Payloads clamp under our drone on a pair of straight rails; this is one of them. The clamps are the customer's and fit 12 mm round.

Each rail lies in two rubber bushes, 11.5 mm in the bore and 8 mm long, with their middles 196 mm apart. Clamps sit anywhere between the bushes, and also outside them, where they need 18 mm of free rail at either end. The rail is pushed in from one end and must come out again for a change.

Its share of the payload is 85 N, and 170 N in a hard landing; assume the worst place, midway between the bushes. Every gram is lifted by the rotors. Six hundred a year.

The clamps fix the outside at 12 mm and want it smooth and straight. A tube keeps that outside and drops the middle, which does little in bending. I take phenolic laminate with carbon cloth, 12 x 10 mm, cut from stock tube on a saw.

With the whole 170 N midway between bushes, the moment is 170 x 196 / 4 = 8,330 N mm. The tube's section modulus is 87.8 mm³, so it bends at 95 MPa, and at 47 MPa in steady flight. The laminate's strength and the 1 mm wall's stand against the clamps are to be tested.

For length, 196 mm between bushes, half a bush and 18 mm of free rail at each end come to 240. I cut it at 248. There are no holes or shoulders, so it slides in and out from either end.

The model, in CadQuery:

```python
"""Rail."""

import cadquery as cq

TUBE_WALL = 1
RAIL_D, RAIL_L = 12, 248  # standard 12 mm gimbal rails, 155 apart

result = (
    cq.Workplane("XY")
    .circle(RAIL_D / 2)
    .circle(RAIL_D / 2 - TUBE_WALL)
    .extrude(RAIL_L)
)
```
